A classroom gripper's two servos need fused, switched 6 V, which its controller can't supply. This circuit board plugs on top of the controller and distributes it.

Positions: from the controller's end away from its USB socket, and from its centre line.

- Pin rows at 2.54 mm pitch, pins 0.64 mm square. At -24.1: 8 pins centred at 14.0 and 10 at 38.4. At +24.1: 6 centred at 11.4 and 8 at 31.8.
- The controller is 53.3 mm wide. The USB socket begins at 58.6 and must stay free. The supply jack begins at 56.6, from +14.5 to +23.5, and its top is 11 mm above the controller's board. The controller's sockets and the pin rows' mouldings hold this board's underside at the same 11 mm.
- To be carried: two 3-way servo headers and one 5-way joystick header, all 2.54 mm pitch and 5.8 mm wide; a 2-way supply terminal at 5.08 mm; a 3-lead stop switch; a capacitor; two lamps.
- Plugs go on from above.
- Ten a year.

The controller fixes the outline: 53.3 mm wide like the board below, and 57 mm long, which stops 1.6 mm short of the USB socket. The last 0.4 mm lies over the supply jack and can touch its top, so the underside must stay free of copper and solder there. Corners are rounded to 2 mm. It is 1.6 mm FR4, etched and drilled, a standard board that can be ordered in tens.

The four pin rows take 1.0 mm holes, loose enough for 0.64 mm square pins, whose diagonal is 0.9 mm. The three plug headers stand in one line, 17 mm off the centre line, with the joystick's at the far end from the USB socket and the two servos' beside it. All leads then leave from one row and can be reached from above. Their holes are 1.2 mm. The fuses are surface-mounted and need none.

The supply terminal sits at the USB end, close to the board's long edge, where its wires can enter from the side. The stop switch is at that end too, across the board from the terminal, where no servo lead crosses it. The two lamps are at the opposite end.

The part in build123d (millimetres):

```python
"""Servo shield."""

from build123d import *

PITCH = 2.54
PCB_T = 1.6
PIN_HOLE = 1
UNO_W = 21 * PITCH
UNO_ROW = 9.5 * PITCH
UNO_STRIPS = {"D0-D7": (5.5 * PITCH, -UNO_ROW, 8), "D8-SCL": (15.1 * PITCH, -UNO_ROW, 10), "A5-A0": (4.5 * PITCH, UNO_ROW, 6), "power": (12.5 * PITCH, UNO_ROW, 8)}
SHIELD_L, SHIELD_R = 57, 2
SHIELD_HEADERS = {"joystick": (4 * PITCH, 17, 5), "wrist": (10 * PITCH, 17, 3), "grip": (14.5 * PITCH, 17, 3)}
SHIELD_PARTS = {  # first lead, step to the next, leads, hole
    "terminal": ((52.5, 21), -2 * PITCH, 2, 1.3), "capacitor": ((42, 3), -3.5, 2, 0.8), "switch": ((42, -17), PITCH, 3, 0.8),
    "servo lamp": ((4, -5), PITCH, 2, 0.9), "supply lamp": ((4, -17), PITCH, 2, 0.9)}
HEADER_HOLE = 1.2


def pin_row(x, y, count):
    """The pins of a header that lies along x, from the left."""
    return [(x + (k - (count - 1) / 2) * PITCH, y) for k in range(count)]


with BuildPart() as shield:
    with BuildSketch():
        RectangleRounded(SHIELD_L, UNO_W, SHIELD_R, align=(Align.MIN, Align.CENTER))
        for rows, hole in ((UNO_STRIPS, PIN_HOLE), (SHIELD_HEADERS, HEADER_HOLE)):
            with Locations(*[pin for row in rows.values() for pin in pin_row(*row)]):
                Circle(hole / 2, mode=Mode.SUBTRACT)
        for (x, y), step, leads, hole in SHIELD_PARTS.values():
            with Locations(*[(x + k * step, y) for k in range(leads)]):
                Circle(hole / 2, mode=Mode.SUBTRACT)
    extrude(amount=PCB_T)

result = shield.part
```
